This housing holds a 130-size motor and three gear stages for a toy robot, which has five of them, so 500,000 are needed a year. With the motor's front face as z = 0 and its axis as x = 0, the motor is 20.1 mm across and 15.1 over its flats, with a boss 6.1 wide and 1.6 high. Steel axles of 1.5 mm stand at x = 10 and 20, and a 3 mm shaft turns at x = 30. The gears are 16.6 mm across, with undersides at z = 2, 4.4 and 6.8. The lid lies on z = 10.2, with screw holes at (-6.8, 0) and (38.6, -6.6); its skirts leave 20.4 mm across. The robot's 2.2 mm mounting screws run along y at x = 15.5, z = -3.2 and x = -15.4, z = 3.6. The last mesh pushes with up to 29 N, beside a motor that heats up when stalled.

Gear centres have to hold under 29 N next to a hot motor, so the case is moulded in nylon with 30% glass. Walls of about 1.2 mm leave some 0.4 mm round the gears and keep the case 20 mm wide, inside the skirts.

A sleeve reaches 11 mm down the motor. Only its first 2.6 mm fit closely; below that it widens, so the motor goes in easily and still sits square.

The axles stand in 1.52 mm holes, in posts that end 0.15 mm under their gears. The output shaft runs in a 3.15 mm bore, 3.2 mm long, and a pad beside it carries the last gear at its height.

The lid's screws cut their thread in two 4.4 mm bosses. Two lugs, 2 mm thick, take the mounting screws. Their holes lie across the mould's pull, so two side cores form them.

CAD program (build123d, mm):

```python
"""Gear case."""

from math import cos, radians, sin, tan
from build123d import *

RIB = 1.2
DRAFT = 0.6  # degrees, on ribs, bosses and bores
LEAD = 0.3  # lead-in chamfers
FAR = 60
BIG, SMALL = 2.6, 2.2
SCREW = {BIG: (2.05, 2.8, 5.2, 5.4), SMALL: (1.75, 2.4, 4.4, 4.7)}


def rod(x, y, z0, z1, d):
    return Solid.make_cylinder(d / 2, abs(z1 - z0), Plane((x, y, min(z0, z1))))


def post(x, y, root, tip, d):
    """A boss, or the core pin of a bore: d across at its tip, wider toward its root."""
    grown = d / 2 + abs(tip - root) * tan(radians(DRAFT))
    return Solid.make_cone(grown, d / 2, abs(tip - root), Plane((x, y, root), x_dir=(0.6, 0.8, 0), z_dir=(0, 0, tip - root)))


def bore(x, y, mouth, end, d):
    """A hole that is d across at its mouth and narrows with the draft of its core pin."""
    return post(x, y, mouth + (-0.5 if end > mouth else 0.5), end, d - 2 * abs(end - mouth) * tan(radians(DRAFT)))


def lead_in(x, y, mouth, way, d, size=LEAD):
    """The chamfer of a hole that runs up (1) or down (-1) from its mouth."""
    return Solid.make_cone(d / 2 + size + 0.1, d / 2 - 0.2, size + 0.3, Plane((x, y, mouth - 0.1 * way), x_dir=(0.8, 0.6, 0), z_dir=(0, 0, way)))


def cross_pin(x, z, y0, y1, d):
    """A cylinder along Y."""
    return Solid.make_cylinder(d / 2, abs(y1 - y0), Plane((x, min(y0, y1), z), x_dir=(0, 0, -1), z_dir=(0, 1, 0)))


def between(first, second):
    """The solid between two flat rings of corners."""
    sides = [(first[k - 1], first[k], second[k], second[k - 1]) for k in range(len(first))]
    return Solid(Shell([Face(Wire.make_polygon(ring)) for ring in (first, second, *sides)]))


def grown(points, by):
    """An outline with each edge moved outward."""
    corners = [Vector(*p) for p in points]
    sense = 1 if sum(a.cross(b).Z for a, b in zip(corners, corners[1:] + corners[:1])) > 0 else -1
    normals = [(b - a).normalized().cross(Vector(0, 0, sense)) for a, b in zip(corners, corners[1:] + corners[:1])]
    return [tuple(p + (m + n) * (by / (1 + m.dot(n))))[:2] for p, m, n in zip(corners, normals[-1:] + normals[:-1], normals)]


def prism(points, root, tip, draft=0.0):
    """An outline of straight edges as it is at the tip; with draft it grows toward the root."""
    return between([(x, y, root) for x, y in grown(points, abs(tip - root) * tan(radians(draft)))], [(x, y, tip) for x, y in points])


def block(x0, x1, y0, y1, root, tip, draft=DRAFT):
    return prism(((x0, y0), (x1, y0), (x1, y1), (x0, y1)), root, tip, draft)


def polar(r, angle, at=(0, 0)):
    return at[0] + r * cos(radians(angle)), at[1] + r * sin(radians(angle))


MOTOR_D = 20.1
MOTOR_FLATS = 15.1
MOTOR_BOSS = 6.1


def motor_section(more=0.0):
    with BuildSketch() as section:
        Circle(MOTOR_D / 2 + more)
        Rectangle(2 * MOTOR_D, MOTOR_FLATS + 2 * more, mode=Mode.INTERSECT)
    return section.sketch


MODULE = 0.5
PINION_Z = 8
WHEEL_Z = 32
STAGE = MODULE * (PINION_Z + WHEEL_Z) / 2
OUTPUT = 3 * STAGE
AXLE = 1.5
AXLE_FROM = 0.6
SHAFT = 3
GEAR_LEVELS = (2, 4.4, 6.8)  # undersides of the three wheels
CASE = (-11.5, 42, 10)  # from, to, half width
CASE_FLOOR = 1.5
CASE_H = 10.2
CASE_SCREWS = ((-6.8, 0), (38.6, -6.6))
LUGS = ((15.5, -3.2), (-15.4, 3.6))  # X and Z of the two mounting holes, which run along Y
LUG_HALF = 1


def case_outline(inset=0.0):
    x0, x1, half = CASE[0] + inset, CASE[1] - inset, CASE[2] - inset
    corner = [polar(half, a, (CASE[1] - CASE[2], 0)) for a in (0, 22.5, 45, 67.5, 90)]
    return (*corner, (x0 + 2, half), (x0, half - 2), (x0, 2 - half), (x0 + 2, -half), (x1 - 1.5, -half), (x1, 1.5 - half))


def lug_pins():
    return [cross_pin(x, z, -LUG_HALF - 0.3, FAR, SCREW[SMALL][1]) for x, z in LUGS]


with BuildPart() as case:
    add(prism(case_outline(0.1), 0, CASE_H, DRAFT))
    add(prism(case_outline(RIB + 0.1), CASE_H + 1, CASE_FLOOR, DRAFT), mode=Mode.SUBTRACT)
    extrude(motor_section(RIB + 0.35), -11, taper=1)  # sleeve round the motor
    extrude(motor_section(0.04), -2.6, mode=Mode.SUBTRACT)
    extrude(Pos(0, 0, -11) * motor_section(0.25), 8.4, taper=1, mode=Mode.SUBTRACT)
    extrude(Pos(0, 0, -11.1) * motor_section(0.65), 0.6, taper=45, mode=Mode.SUBTRACT)  # lead-in
    add([post(x, y, 1, CASE_H, SCREW[SMALL][2]) for x, y in CASE_SCREWS])
    add(block(CASE[0] + 1, CASE_SCREWS[0][0], -0.6, 0.6, 1, CASE_H))
    add([rod(STAGE, 0, 1, GEAR_LEVELS[0] - 0.15, 4), post(2 * STAGE, 0, 1, GEAR_LEVELS[1] - 0.15, 3.2), rod(OUTPUT, 0, 1, 3.2, 5.8)])
    add(block(OUTPUT + 2.6, OUTPUT + 3.8, -2.5, 2.5, 1, GEAR_LEVELS[2] - 0.15))  # thrust pad
    add([block(MOTOR_D / 2 + 0.6, LUGS[0][0] + 3.6, -LUG_HALF, LUG_HALF, 0, 2 * LUGS[0][1]), block(LUGS[1][0] - 3, CASE[0] + 0.6, -LUG_HALF, LUG_HALF, 0, 2 * LUGS[1][1])])
    add([rod(0, 0, -1, 2, MOTOR_BOSS + 0.1), rod(OUTPUT, 0, -1, 4, SHAFT + 0.15), lead_in(OUTPUT, 0, 3.2, -1, SHAFT + 0.15)], mode=Mode.SUBTRACT)
    for k in (1, 2):
        add([rod(k * STAGE, 0, AXLE_FROM, 6, AXLE + 0.02), lead_in(k * STAGE, 0, GEAR_LEVELS[k - 1] - 0.15, -1, AXLE)], mode=Mode.SUBTRACT)
    add([bore(x, y, CASE_H, 2.5, SCREW[SMALL][0] + 0.05) for x, y in CASE_SCREWS], mode=Mode.SUBTRACT)
    add(lug_pins(), mode=Mode.SUBTRACT)

result = case.part
```
